On two axes of a robot, a fixed cover lies between the guide rails and the load. The saddle joins the ball blocks to the load round the cover's edges. Datum: mid-width, mid-length, z up from the rail seats.

- Ball blocks: 32 × 59, at x ±28, y −14, tops at z 16, M3 on 25 × 25, 4 mm deep. One block must be located sideways.
- Belt clamp: top at z 16, M3 at (4, 22) and (4, 38).
- Axis housing: walls up to z 14, out to x ±48.
- Cover: x ±39, z 26 to 30.5, fixed.
- Load plate: underside at z 33, M4 at x ±47 and y 0, ±35, with two 4 mm dowels.
- End buffers: 10 mm across, at x 28, z 19.
- Moving mass up to 10 kg; belt pull 125 N.
- Quantity: 600 a year, two per robot.

Seen from the end, this part is a shallow U that leaves the cover free between its arms. That section is constant, so I extrude it in 6063-T6, saw it to 88 mm and anodise it. Besides the holes, only the seat for the blocks, a shoulder and the rib tops are milled.

The web is 8 mm thick, from z 16 to 24, so it passes 2 mm under the cover and 2 mm over the housing's walls. The M3 heads are sunk to keep below its surface. Two ribs, 11 mm wide, start at x ±41.5, which is 2.5 mm outside the cover, and rise to z 33. That leaves 2.5 mm between the cover's crown and the load plate. The counterbores of the outer block screws, at x ±40.5, notch each rib 2 mm deep in two places, which leaves 9 mm there.

A shoulder 2.5 mm deep locates the left block. The right one is left to follow its own rail, so the two guides don't fight. The ribs carry three M4 threads each, 10 mm deep, and one dowel each, set diagonally.

The model, in build123d:

```python
"""Saddle for two of the robot's axes. It travels along y under the cover, and its ribs reach up past the cover's edges"""

from build123d import *

def grid(first, second):
    return [(a, b) for a in first for b in second]


def both(size, about=0):
    return (about - size, about + size)


def row(pitch, count, about=0):
    return [about + pitch * (k - (count - 1) / 2) for k in range(count)]


PITCH = {2: 0.4, 3: 0.5, 4: 0.7, 5: 0.8, 6: 1, 8: 1.25}
CORE = {2: 1.6, 3: 2.5, 4: 3.3, 5: 4.2, 6: 5, 8: 6.8}
CLEAR = {2: 2.4, 3: 3.4, 4: 4.5, 5: 5.5, 6: 6.6, 8: 9}
SPOTFACE = {3: 6, 4: 8, 6: 11, 8: 14}
FIT = 0.02  # reamed this much under a pin that is pressed in, and over one that slips in
LEAD_IN = 0.4
DOWEL = 4
SADDLE_L = 88
RAIL_X = 28
SHOULDER_H = 2.5
SHOULDER_W = 4
BLOCK_W = 32
BLOCK_TOP = 16
BLOCK_HOLES = grid(both(12.5), both(12.5))
BLOCK_Y = -14
CLAMP_Y = 36
BLOCK_SEAT = BLOCK_TOP + 2.8
CLAMP_SCREWS = [(4, y) for y in both(8, -6)]
SADDLE_HALF, SADDLE_PLATE, RIB_IN, RIB_TOP = 52.5, 24, 41.5, 33
RIB_SCREWS, RIB_DOWELS = grid(both(47), row(35, 3)), [(-47, 17.5), (47, -17.5)]
WAYS = {"+x": (1, 0, 0), "-x": (-1, 0, 0), "+y": (0, 1, 0), "-y": (0, -1, 0), "+z": (0, 0, 1), "-z": (0, 0, -1)}
DOWN = (Align.CENTER, Align.CENTER, Align.MAX)
CUT = Mode.SUBTRACT
SADDLE_BLOCKS, SADDLE_CLAMP = [(x + side * RAIL_X, y + BLOCK_Y) for side in (-1, 1) for x, y in BLOCK_HOLES], [(x, y + CLAMP_Y) for x, y in CLAMP_SCREWS]
BLOCK_EDGE = BLOCK_W / 2 - RAIL_X


def spots(way, level, pattern):
    """Places on a face that looks along way and lies at level; pattern gives the other two coordinates in x, y, z order."""
    k = "xyz".index(way[1])
    return [Plane(origin=(*p[:k], level, *p[k:]), z_dir=WAYS[way]).location for p in pattern]


def holes(places, d, depth):
    with Locations(*places):
        Cylinder(d / 2, depth, align=DOWN, mode=CUT)


def tapped(places, m, depth, blind=False):
    holes(places, m, depth)
    if blind:
        holes(places, CORE[m], depth + 2 * PITCH[m])


def counterbored(places, m, depth, sunk):
    holes(places, CLEAR[m], depth)
    holes(places, SPOTFACE[m], sunk)


def reamed(places, d, depth, drill_point=False):
    holes(places, d, depth)
    with Locations(*places):
        Cone(d / 2, d / 2 + LEAD_IN, LEAD_IN, align=DOWN, mode=CUT)
    if drill_point:
        with Locations(*(place * Pos(0, 0, -depth) for place in places)):
            Cone(0, d / 2, 0.3 * d, align=DOWN, mode=CUT)


def panel(x, y, r=0, mode=Mode.ADD):
    """A rectangle between the limits x and y, with corners of radius r."""
    w, h = abs(x[1] - x[0]), abs(y[1] - y[0])
    with Locations((sum(x) / 2, sum(y) / 2)):
        RectangleRounded(w, h, r, mode=mode) if r else Rectangle(w, h, mode=mode)


def drawn(section, start, end):
    """Extrudes a section, given in x and z, along y."""
    extrude(Plane.XZ.offset(-start) * section, end - start, dir=(0, 1, 0))


def block_shoulder(skim):
    """The edge under a saddle against which its left block is set; the right block follows its own rail."""
    panel((BLOCK_EDGE - skim, BLOCK_EDGE + SHOULDER_W), (BLOCK_TOP - SHOULDER_H, BLOCK_TOP))


def saddle_section(skim=0):
    with BuildSketch() as section:
        panel(both(SADDLE_HALF), (BLOCK_TOP - skim, RIB_TOP + skim))
        panel(both(RIB_IN), (SADDLE_PLATE, 2 * RIB_TOP), mode=CUT)
        block_shoulder(skim)
    return section.sketch


with BuildPart() as saddle:
    drawn(saddle_section(), *both(SADDLE_L / 2))
    counterbored(spots("+z", RIB_TOP, SADDLE_BLOCKS + SADDLE_CLAMP), 3, RIB_TOP - BLOCK_TOP, RIB_TOP - BLOCK_SEAT)
    tapped(spots("+z", RIB_TOP, RIB_SCREWS), 4, 10, blind=True)
    reamed(spots("+z", RIB_TOP, RIB_DOWELS), DOWEL - FIT, 7)

result = saddle.part
```
